Two of these sit end to end on a servo motor's shaft, each carrying eight flat-backed magnets, 8.2 mm wide, 2.6 thick and 25.4 long, and closing the magnetic circuit behind them. The shaft seat is 12.98 mm, for a bonded joint, with a 3 mm wide key whose top stands 7.7 mm from the axis and which reaches 7 mm into each core; over the magnets come a 0.2 mm wrap, an air gap of 0.4 and the 27 mm stator bore. The two rows of magnets must stand 7.5° apart to cancel cogging, each core passes on half of the 2.8 Nm peak torque at up to 7000 rpm, and 12,000 are needed a year.

A prism with a bore and a keyway can be pressed to shape, and sintered steel carries the flux well. Only the 13.0 mm bore is reamed, for an even bond gap.

The outside is an octagon, so each magnet has a flat seat. Working inward from the stator, 27 - 2 × (0.4 + 0.2 + 2.6) gives 20.6 mm across flats. Each flat is then 8.5 mm wide for an 8.2 mm magnet.

The keyway stands 3.75° off the middle of a flat, half the offset wanted. The second core goes on end for end, which puts its flats 3.75° off the other way. One pressing tool thus makes both rows.

The keyway reaches 7.9 mm from the axis, 0.2 clear of the key's top, and leaves about 2.3 mm of iron under the nearest magnet. Each core is 25.4 mm long, as its magnets are.

The model, in CadQuery:

```python
"""Rotor core."""

import cadquery as cq

EDGE_BREAK = 0.3
POLES = 8
ROW_L = 25.4
ROW_SKEW = 7.5
CORE_AF = 20.6
CORE_BORE = 13.0
CORE_KEYWAY_W = 3.04
CORE_KEYWAY_TO = 7.9
KEY_EDGE = 0.16


def core_section():
    """Its flats stand half the skew off the keyway: the second core goes on turned end for end."""
    return (
        cq.Workplane("XY")
        .transformed(rotate=(0, 0, -ROW_SKEW / 2))
        .polygon(POLES, CORE_AF, circumscribed=True)
    )


def core_keyway():
    return (
        cq.Workplane("XY")
        .box(CORE_KEYWAY_TO, CORE_KEYWAY_W, ROW_L, centered=(False, True, False))
        .edges("|Z")
        .fillet(KEY_EDGE)
    )


core = (
    core_section()
    .extrude(ROW_L)
    .faces(">Z")
    .workplane(origin=(0, 0, ROW_L))
    .hole(CORE_BORE)
    .edges("%CIRCLE")
    .chamfer(EDGE_BREAK)
    .cut(core_keyway())
)

result = core
```
